- This part closes the hollow lid of a dust-bag chamber from below and carries the seal.
- Datum: the middle of the lid, at the liner's underside; y to the rear hinge, heights upward.
- The lid's cavity is 153 × 185 mm at height −1.5, corners R43.5; its walls lean in by 10°.
- Four lid bosses, about 4.6 mm thick, end at height 2, at x ±52, y ±55. They take 2.2 mm screws from below.
- A display, 66 mm across in the middle of the lid, hangs down to height 5.
- A foam gasket, 150 × 173 mm outside and 3.4 mm wide, is stuck underneath, centred at y −2. Inside it suction reaches 19 kPa; above the liner there is none.
- A magnet, 6 × 3 mm, at x 7, y −87 works a reed switch below.
- The display's lead passes at x 15, y 89.
- Yearly need: 60,000.

Suction decides the thickness. Over the 143 × 166 mm inside the seal, a 3.2 mm ABS plate sees about 0.36 × 0.019 × (143/3.2)² = 14 MPa, a third of its strength. It may still bow by a few millimetres when the bag is blocked. Below it is only the soft bag, but this needs a test.

The plate is 150.8 × 182.8 mm and just fills the cavity, so the gasket has a flat land all round, but for the two front corners, where up to 0.3 mm of its 3.4 mm width overhangs without harm. Two low ribs, 88 mm long, stiffen it across and stay clear of the display.

Each screw hole has a 5.4 mm counterbore from above, 1.2 mm deep, in which the lid's boss finds its place. The magnet drops into a blind seat with 1.4 mm of plastic under it, which keeps it near the switch and out of the dust. A notch 14 mm wide in the rear edge lets the lead through outside the seal. The part is injection moulded without slides.

The model, in build123d:

```python
"""Lid liner, drawn where it sits in the dock: the brief's datum lies at x 0, y 171, z 406.5."""

from functools import cache
from math import acos, radians, sin, tan
from build123d import *

DRAFT = 0.6
SMALL_BOSS = 4.4
SMALL_CLEAR = 2.5
LID_HALF = 79
LID_Y = (76, 266)
LID_CORNER = 46
LINER_Z = 406.5
LINER = 3.2
MAGNET = (7, 84)
LINER_SCREWS = [(x, y) for x in (-52, 52) for y in (116, 226)]
DECK_LEAD = (15, 260.3)


def poly(*corners):
    """A face through corners (x, y) or (x, y, radius)."""
    points = [Vector(c[0], c[1]) for c in corners]
    runs = []
    for k, c in enumerate(corners):
        p, radius = points[k], c[2] if len(c) > 2 else 0
        if not radius:
            runs.append((p, None, p))
            continue
        a, b = (points[k - 1] - p).normalized(), (points[(k + 1) % len(points)] - p).normalized()
        half = acos(a.dot(b)) / 2
        back = radius / tan(half)
        runs.append((p + a * back, p + (a + b).normalized() * (radius / sin(half) - radius), p + b * back))
    edges = []
    for (start, middle, end), following in zip(runs, runs[1:] + runs[:1]):
        if middle is not None:
            edges.append(Edge.make_three_point_arc(start, middle, end))
        if (following[0] - end).length > 1e-6:
            edges.append(Edge.make_line(end, following[0]))
    face = Face(Wire(edges))
    return face if face.normal_at().Z > 0 else -face


def rect(x0, x1, y0, y1, r=0):
    return poly((x0, y0, r), (x1, y0, r), (x1, y1, r), (x0, y1, r))


def prism(sketch, z0, z1, draft=DRAFT):
    """The sketch at z0, extruded to z1; it narrows that way by the draft."""
    sketch = sketch if sketch.normal_at().Z > 0 else -sketch
    solid = extrude(sketch, amount=abs(z1 - z0), taper=draft, mode=Mode.PRIVATE, clean=False).solids()[0]
    return Pos(0, 0, z0) * (solid if z1 > z0 else solid.mirror(Plane.XY))


def block(x0, x1, y0, y1, z0, z1):
    return Solid.make_box(x1 - x0, y1 - y0, z1 - z0, Plane((x0, y0, z0)))


def rod(at, d, z0, z1, draft=0):
    """A round boss or hole of diameter d at z0."""
    base, height = Plane((*at, z0), x_dir=(1, 0, 0), z_dir=(0, 0, z1 - z0)), abs(z1 - z0)
    return Solid.make_cone(d / 2, d / 2 - height * tan(radians(draft)), height, base) if draft else Solid.make_cylinder(d / 2, height, base)


def grow(*solids):
    add(list(solids))


def cut(*solids):
    add(list(solids), mode=Mode.SUBTRACT)


def lid_outline(inset):
    return rect(inset - LID_HALF, LID_HALF - inset, LID_Y[0] + inset, LID_Y[1] - inset, LID_CORNER - inset)


@cache
def make_lid_liner():
    with BuildPart() as liner:
        grow(prism(lid_outline(3.6), LINER_Z, LINER_Z + LINER, 0))
        grow(*(block(-44, 44, y - 0.7, y + 0.7, LINER_Z + LINER, LINER_Z + 6) for y in (126, 216)))
        cut(*(rod(p, SMALL_BOSS + 1, LINER_Z + 2, LINER_Z + LINER) for p in LINER_SCREWS))
        cut(*(rod(p, SMALL_CLEAR, LINER_Z, LINER_Z + 2) for p in LINER_SCREWS), prism(rect(DECK_LEAD[0] - 7, DECK_LEAD[0] + 7, 256.2, 270), LINER_Z, LINER_Z + LINER, 0))
        cut(rod(MAGNET, 6.2, LINER_Z + 1.4, LINER_Z + LINER))
    return liner.part


result = make_lid_liner()
```
